- Holds the two lenses of a 40x microscope objective and slides back if it touches a slide.
- Datum: the objective's mounting shoulder, z = 0, depths downward. The specimen is at 45.
- Barrel: bore 15.00, ending at depth 35.5 on a flat shoulder with a 13 hole, which runs on to the barrel's end at 37.
- Stop ring: face at depth 0, bore 8.5. The cell must be able to retreat 2.
- Coil spring: 14 outside, 12.2 inside, 22 long as fitted, pushing down from the stop ring with 1.5 N.
- Front lens: 3 diameter, 0.8 rim, flat side down at depth 44.3, domed 1 mm above.
- Rear doublet: 8 diameter, 3 rim, lower edge at depth 36. It must be centred to the front lens while its cement sets.
- Sideways error in the barrel: 0.005 at most.
- 2,000 a year.

An error of 0.005 mm either way allows only 0.01 mm of play. The guide is therefore ground to 14.99 mm and lapped with its own barrel. It is 13.5 mm long, and the spring seats the cell's flat shoulder squarely at depth 35.5.

The cell is turned from brass, chromed outside and blackened inside against stray light.

Above the guide it narrows to an 11.5 mm neck, which passes inside the spring and ends at depth 2, so it meets the stop ring after 2 mm. Below the shoulder, a 12.8 mm nose passes through the barrel's hole and tapers to 5 mm at the tip, which leaves room around the specimen.

The front lens's dome rests on the edge of a 2.6 mm hole, which centres it. The bore then widens with the beam to 7.2 mm and leaves a ledge for the doublet in an 8.1 mm seat. Three 1.5 mm holes at the doublet's height let it be nudged true before the cement sets.

CAD program (CadQuery, mm):

```python
"""Lens cell."""

import cadquery as cq

CELL_Z = -22
CELL_TRAVEL = 2
DOUBLET_Z = -36
CENTRING = (0, 120, 240)
CELL_BORE, CELL_SEAT, CELL_PLAY = 15, -35.5, 0.01  # this fit alone centres a sprung cell: both faces are ground, lapped as a pair and oiled
CELL_D = CELL_BORE - CELL_PLAY
DRY_TIP = -44.3

edge = 0.3
tip = DRY_TIP
guide_d = CELL_D

outer = [
    (5 / 2, tip),
    (12.8 / 2, -40),
    (12.8 / 2, CELL_SEAT),
    (guide_d / 2, CELL_SEAT),
    (guide_d / 2, CELL_Z),
    (11.5 / 2, CELL_Z),
    (11.5 / 2, -CELL_TRAVEL),
]
bore = [
    (8.1 / 2, -CELL_TRAVEL),
    (8.1 / 2, DOUBLET_Z),
    (7.2 / 2, DOUBLET_Z),
    (7.2 / 2, -40.5),
    (4.2 / 2, -40.5),
    (4.2 / 2, -42.8),
    (2.6 / 2, -42.8),
    (2.6 / 2, -43.15),
    (3.1 / 2, -43.15),
    (3.1 / 2, tip),
]

part = cq.Workplane("XZ").polyline(outer + bore).close().revolve(360, (0, 0, 0), (0, 1, 0))

# square outer corners are chamfered
part = part.edges(cq.selectors.RadiusNthSelector(-1)).chamfer(edge)
part = part.faces(">Z").edges(cq.selectors.RadiusNthSelector(-1)).chamfer(edge)

# the doublet is centred through them while its cement sets
hole = cq.Workplane("YZ", origin=(7.5, 0, DOUBLET_Z + 2)).circle(1.5 / 2).extrude(-4)
for a in CENTRING:
    part = part.cut(hole.rotate((0, 0, 0), (0, 0, 1), a))

result = part
```
